- One of two facing strips that keep a lifting belt in line just below its drum.
- Belt: polyester webbing, 120 × 3 mm. The drum above is 124 mm wide between its flanges.
- As turns build up on the drum, the hanging belt moves 6 mm sideways, flat face first. It starts against the front strip, its middle 3.5 mm from the datum, and moves toward the rear one. The pair must leave room for that.
- Datum: middle of the gap between the two strips. Each strip lies on a steel shelf, 190 mm long and 30 mm wide, centred 35 mm from the datum, with two tapped M6 holes 60 mm apart.
- Room above the shelf is 25 mm. A slack-belt switch shares the screws of one strip.
- The belt rubs lightly whenever it runs, wet with plating drips, and mustn't be cut or frayed.
- 80 a year.

The belt needs 3 mm for itself and 6 mm for its wander. I make the slot 10 mm, which leaves 1 mm spare. Each strip gives half of it: a recess 5 mm deep and 124 mm long, as wide as the drum. Beyond the recess 28 mm of strip remains at each end, and there the two strips meet and close the slot.

HDPE slides on wet webbing without grease and stands the drips. I start from 60 × 15 mm strip with a 6.5 mm bevel on both edges of its nose. Once the recess is milled, 1.5 mm of that bevel is still left above and below a 12 mm land, so the belt's flat faces meet no sharp corner going up or down. Its edges have only 2 mm of play a side, and square edges above and below the recess's two end walls could fray the webbing. So I round those edges to a 0.5 mm radius. A radius of 1 mm doesn't fit: at the nose an end wall is only 2 mm high, and its two slanting rounds would take 2.8 mm.

The strip is sawn to 180 mm to sit on its shelf. Two 6.6 mm holes, 35 mm from the nose, take the screws. One piece, turned round, serves both sides.

CAD program (build123d, mm):

```python
"""Belt guide."""

from build123d import *

CLEAR = {6: 6.6, 8: 9, 10: 11, 12: 13.5, 16: 17.5}  # ISO 273 medium
BELT_W = 120
BELT = 3
DRUM_W = BELT_W + 4
STRIP_LENGTH = 180
STRIP_W = 60
STRIP_H = 15
STRIP_BEVEL = 6.5
STRIP_ROUND = 0.5  # on the recess's end walls, where the belt's edges rub
SLOT = BELT + 7  # the belt lies on the front strip, and moves back by 6 as its turns grow
SHELF_Y = 35
BRACKET_SCREW = 30
ON = (Align.CENTER, Align.CENTER, Align.MIN)
UP = (0, 0, 1)
SIDES = (-1, 1)


def facing(point, way, x_dir=None):
    """A place whose z axis points that way."""
    return Plane(point, x_dir=x_dir, z_dir=way).location


def drill(d, points, way=UP, reach=100):
    """Holes that reach so far to both sides of their points."""
    with Locations(*[facing(point, way) for point in points]):
        Cylinder(d / 2, 2 * reach, mode=Mode.SUBTRACT)


STRIP = [(STRIP_BEVEL, 0), (STRIP_W, 0), (STRIP_W, STRIP_H), (STRIP_BEVEL, STRIP_H), (0, STRIP_H - STRIP_BEVEL), (0, STRIP_BEVEL)]

with BuildPart() as strip:
    with BuildSketch(Plane.YZ):
        Polygon(*STRIP, align=None)
    extrude(amount=STRIP_LENGTH / 2, both=True)
    Box(DRUM_W, SLOT, STRIP_H, align=ON, mode=Mode.SUBTRACT)  # a pair makes a slot as wide as the drum
    fillet(strip.edges().filter_by_position(Axis.Y, SLOT / 4 - 0.1, SLOT / 4 + 0.1), STRIP_ROUND)  # the end walls' slanting edges
    drill(CLEAR[6], [(side * BRACKET_SCREW, SHELF_Y, 0) for side in SIDES])

result = strip.part
```
